At the lower end of its stroke, a 20 mm robot shaft is caught by a circlip that comes down on a polyurethane ring of 21 x 40 x 6 mm. The ring is glued to the pulley of a nut that may still be turning, so the circlip would cut it. Design the piece between the two. The push can reach 500 N. A fixed felt seal, 33 mm inside and 38 mm outside, also rubs on its upper face, and the shaft must pass without touching. 60 are needed a year.

The circlip touches only a narrow, broken ring near the shaft. A stiff washer spreads its push over the whole buffer: 500 N on π/4 × (40² − 21²) = 910 mm² is 0.55 MPa, which polyurethane takes easily.

I give the washer the buffer's own diameters, 21 and 40 mm. The bore clears the shaft by 0.5 mm all round, and the outside reaches 1 mm past the felt, so the seal always runs on steel. The washer is glued to the buffer, centred on the shaft: nothing else keeps it from sliding over and touching the shaft. At 3 mm it is thick enough to carry the load out from the circlip without much bending.

Because the circlip lands on a turning face, and the felt rubs there all the time, the washer is made of C45 and hardened. It is turned and parted from bar. The upper edges are broken by 0.2 mm, so that they don't shave the felt or the shaft.

The part in build123d (millimetres):

```python
"""Stop washer."""

from build123d import *

BUFFER_BORE = 21
BUFFER_D = 40
STOP_WASHER_T = 3


def half_section(*corners):
    """The half section of a round piece from (diameter, z) corners; a third number chamfers that corner."""
    points = []
    for k, (d, z, *broken) in enumerate(corners):
        here = Vector(d / 2, 0, z)
        beside = [Vector(c[0] / 2, 0, c[1]) for c in (corners[k - 1], corners[(k + 1) % len(corners)])]
        points += [here + (other - here).normalized() * broken[0] for other in beside] if broken else [here]
    return Face(Wire.make_polygon(points))


def ring_section(bore, d, height, edge=0.3):
    return half_section((bore, 0), (d, 0), (d, height, edge), (bore, height, edge))


with BuildPart() as washer:
    revolve(ring_section(BUFFER_BORE, BUFFER_D, STOP_WASHER_T, 0.2), Axis.Z)

result = washer.part
```
